The gap between an optical readhead and its glass scale differs a little from stage to stage, and this part takes up the difference. Positions are from the middle of the readhead's bracket.

- Bracket: 40 x 9 mm, long side along x. A flat wing at each end faces up, with a slot at x ±16.5, 3.4 mm wide and 4.4 mm long, the long way along y.
- The wings are drawn up against a flat ceiling by one M3 screw each, through the slots.
- The readhead, 20.5 x 12.7 mm, stands up between the wings, centred at y −1.5. It passes through a 25 mm wide window in the ceiling.
- The readhead must stand 2.5 mm below the glass. That takes 0.3 to 1 mm of filling between the wings and the ceiling, the same at both wings.
- An M3 screw head, 5.5 mm across and 3 mm high, hangs from the ceiling behind the readhead, at x 0, y 11.
- The fitter measures from the ceiling through the open window to the glass, picks the right thickness and fits it from below, with the readhead already in its bracket.
- One per stage, 150 stages a year.

Two loose washers could do the filling, but they could also be of two thicknesses, and the readhead would tilt. So both pads are one piece, cut from one sheet.

A 2 mm bar behind the readhead joins them. The opening between the pads is 25 mm wide, which leaves over 2 mm on each side of the readhead, and the bar stays 0.65 mm behind it and 0.75 mm short of the screw head. The other side is open, so the shim fits with the readhead already in place.

Each pad is 7.5 mm wide and repeats the bracket's slot, so the setting travel is kept. The outline's corners are rounded to 1 mm for handling.

Stainless 304 is sold as thin, even sheet and does not rust in the joint. The laser cuts the same outline from each thickness between 0.3 and 1 mm, 0.5 being the nominal one. Tumbling takes off the burr, which would otherwise add to the thickness.

The model, in CadQuery:

```python
"""Readhead shim. Lies on both wings of the bracket; a bar behind the readhead joins its two pads"""

import cadquery as cq

CLEAR = {2: 2.4, 2.5: 2.9, 3: 3.4, 4: 4.5}
SHIM_T, SHIM_BAR = 0.5, 2  # the thickness is chosen between 0.3 and 1 to set the readhead's gap to the glass
BRACKET_W = 9
BRACKET_LONG = 40
BRACKET_SCREW_X = 16.5
BRACKET_PLAY = 1
WINDOW_W = 25


def bracket_slots():
    return (
        cq.Workplane("XY")
        .pushPoints([(-BRACKET_SCREW_X, 0), (BRACKET_SCREW_X, 0)])
        .slot2D(BRACKET_PLAY + CLEAR[3], CLEAR[3], 90)
    )


outline = cq.Workplane("XY", origin=(0, -BRACKET_W / 2, 0))
window = outline.box(WINDOW_W, BRACKET_W + 1, SHIM_T, centered=(True, False, False))
shim = (
    outline.box(BRACKET_LONG, BRACKET_W + 1 + SHIM_BAR, SHIM_T, centered=(True, False, False))
    .cut(window)
    .edges("|Z")
    .fillet(1)
    .cut(bracket_slots().extrude(SHIM_T))
)

result = shim
```
